A valve pack of about 60 kg hangs on the front of an upright aluminium plate, 10 mm thick and 500 high, which stands on a flat aluminium foot. Two of these braces, eight a year, stiffen the corner behind it. From the corner between the plate's back and the foot's top, the foot runs 65 mm to the rear. The pack's centre is 270 up and 100 in front. The plate and all else on it, a lighter pack, filters, compensators, a camera and a sonar, weigh about 65 kg more, with their centre 370 up and 30 in front. Knocks at sea shake it all fore and aft with 2 g. A hose slot in the plate begins 20 mm to one side of a brace's middle. Hoses pass behind, and everything works in sea water.

The knock bends the plate about its foot: 60 × 9.81 × (2 × 0.27 + 0.10) + 65 × 9.81 × (2 × 0.37 + 0.03) = 868 N m. A tall triangle on edge takes that with little material.

It is cut from 10 mm 6061, the alloy of plate and foot, so it can be welded to both and makes no galvanic pair with them. At the foot it is 60 mm deep, 5 short of the foot's edge, which leaves a ledge for the weld. One brace has 10 × 60² / 6 = 6,000 mm³ there. Without the plate's help, a brace that takes two thirds of the moment sees 96 MPa, and beside a weld 6061-T6 yields at about 110. One alone would see 145 MPa, so it would need the plate's help.

The height is 420 mm, well past the pack's centre. Above the first 40 mm the depth tapers to 15, since the moment falls and hoses need the room. The rear corners are rounded to 20 and 6 mm. At 10 mm thick it leaves 15 mm to the hose slot.

CAD program (FreeCAD, mm):

```python
"""Rack gusset."""

import FreeCAD as App
import Part
from FreeCAD import Vector

RACK_T = 10


def round_corner(shape, x, y, radius):
    """Round the upright edge at (x, y)."""
    middle = Vector(x, y, RACK_T / 2)
    edges = [e for e in shape.Edges if e.CenterOfMass.distanceToPoint(middle) < 0.001]
    return shape.makeFillet(radius, edges)


corners = [(0, 0), (60, 0), (60, 40), (15, 420), (0, 420)]
points = [Vector(x, y, 0) for x, y in corners]
outline = Part.Face(Part.makePolygon(points + points[:1]))

gusset = outline.extrude(Vector(0, 0, RACK_T))
gusset = round_corner(gusset, 60, 40, 20)
gusset = round_corner(gusset, 15, 420, 6)

result = gusset
Part.show(result)
```
